This cap shuts the rear end of a small air cylinder at up to 0.6 MPa, and 3,000 a year are needed. Taking the step in the cylinder's bore as datum, the cap lies against it in a 42 mm bore, the opening beyond the step being 41.1 mm; on the outer side a DIN 472 circlip bears 3.85 mm from the step and must spring in freely; and from inside, a bolt head 9.9 mm across comes 0.9 mm past the step at the end of each return stroke and must not touch. Fitters remove it to change seals.

The pressure pushes the cap out with 0.6 × π/4 × 42² = 831 N, which the circlip takes around the rim. A disc of 6061-T6 is enough, turned from bar, parted off, drilled and tapped for two screws, and hard anodised with the threads plugged.

It is 41.9 mm across and 3.6 mm thick, which leaves 0.25 mm for the circlip to spring in. A groove 2 mm wide in the rim holds an O-ring of 1.5 mm cord, squeezed by about 20%.

A recess 13 mm across and 1.5 mm deep on the inner face clears the bolt head by 0.6 mm. It leaves 2.1 mm of metal; even if the whole disc were that thin, bending would give 1.24 × 0.6 × 21² / 2.1² = 74 MPa, well within the alloy.

A plain outer face would offer no grip, and air pressure from inside cannot be relied on to bring the cap out at a seal change, since the O-ring stops sealing at the circlip's groove with the cap still in the bore. A plain cap would therefore miss the need to be removable. So the outer face has two blind M3 holes, 11 mm either side of the centre, flat-bottomed and 2.8 mm deep with 2 mm of thread, which leaves 0.8 mm of metal under them; two screws, turned in by hand, draw the cap out without air. The disc around them is 3.6 mm thick, where the same sum gives 25 MPa; even three times that at the edges of the holes is only 76 MPa.

The part in build123d (millimetres):

```python
"""Cap. Origin on the outer face."""

from build123d import *

MOUTH = 0.2  # chamfer on both edges of the rim and at the mouths of the tapped holes
CAP_BORE = 42
GLAND_W = 2
GLAND_DEPTH = 1.2
CAP_D, CAP_H = CAP_BORE - 0.1, 3.6  # leaves 0.25 for the snap ring to go in
CAP_RECESS_D, CAP_RECESS_DEPTH = 13, 1.5
CAP_GROOVE_D = CAP_BORE - 2 * GLAND_DEPTH
PULL_M, PULL_CORE_D, PULL_X = 3, 2.5, 11  # M3 x 0.5, for two screws that draw the cap out
PULL_THREAD, PULL_DRILLED = 2, 2.8  # flat-bottomed, leaves 0.8 under the holes

r, land = CAP_D / 2, (CAP_H - GLAND_W) / 2
with BuildPart() as cap:
    with BuildSketch(Plane.XZ):
        Polygon((0, 0), (r - MOUTH, 0), (r, MOUTH), (r, land), (CAP_GROOVE_D / 2, land),
                (CAP_GROOVE_D / 2, land + GLAND_W), (r, land + GLAND_W), (r, CAP_H - MOUTH),
                (r - MOUTH, CAP_H), (0, CAP_H), align=None)
    revolve(axis=Axis.Z)
    with Locations((0, 0, CAP_H)):
        Hole(CAP_RECESS_D / 2, CAP_RECESS_DEPTH)
    with Locations(*[Pos(x, 0) * Rot(180, 0, 0) for x in (-PULL_X, PULL_X)]):
        Hole(PULL_CORE_D / 2, PULL_DRILLED)
        CounterSinkHole(PULL_M / 2, PULL_M / 2 + MOUTH, PULL_THREAD, 90)

result = cap.part
```
